A cord holds each side of an open drop gate level, and this piece is where it ties to the gate. The cord is 5 mm braided polyester, passed through and knotted.

Datum is the inner face of the gate's steel side tube, which is 40 mm wide. A 1 mm skin lies on that face, with a slot 44 mm long and 10 mm wide to let the piece through. The cord's eye has to sit 12 mm out from the tube. With the gate shut, the piece stands inside a post: a channel 27 mm wide inside, whose back wall is 30.5 mm from the datum. Slack cord hangs in there too.

With a 50 kg crate on the open gate, the cord pulls 500 N, partly away from the tube and partly along it toward the hinge. It must not fray. We need 800 a year, for outdoor use.

What can fail here is the cord, not the steel. The piece is a small tab of 3 mm S235, cut by laser and then tumbled, so that the edge of the eye doesn't saw through the braid.

The foot is 36 mm long, which leaves 4 mm at each end of the skin's slot and gives a good length of weld on the tube. The sides lean in to the tip, 19 mm up, with 6 mm corner radii. That keeps 11.5 mm free to the post's back wall for the hanging cord.

The eye is 5.5 mm, 12 mm from the foot, with about 4 mm of steel beyond it. Across the eye some 19 x 3 mm of section remains, so 500 N gives only about 9 MPa. The tab is powder coated with the gate.

The model, in CadQuery:

```python
"""Gate lug. Welded along a stile; Y points away from it, into the corner post"""

import cadquery as cq

GATE_STAY_HOLE = 5.5
GATE_LUG = (36, 19, 3)
GATE_EYE = 12


def reflected(half):
    """A whole outline from its half at x > 0."""
    return [*half, *((-x, y) for x, y in reversed(half))]


foot, height, thickness = GATE_LUG
lug = (
    cq.Workplane("XY")
    .polyline(reflected([(foot / 2, 0), (foot / 4, height)]))
    .close()
    .extrude(thickness)
    .edges("|Z and >Y")
    .fillet(6)
    .faces(">Z")
    .workplane(origin=(0, GATE_EYE, 0))
    .hole(GATE_STAY_HOLE)
)

result = lug
```
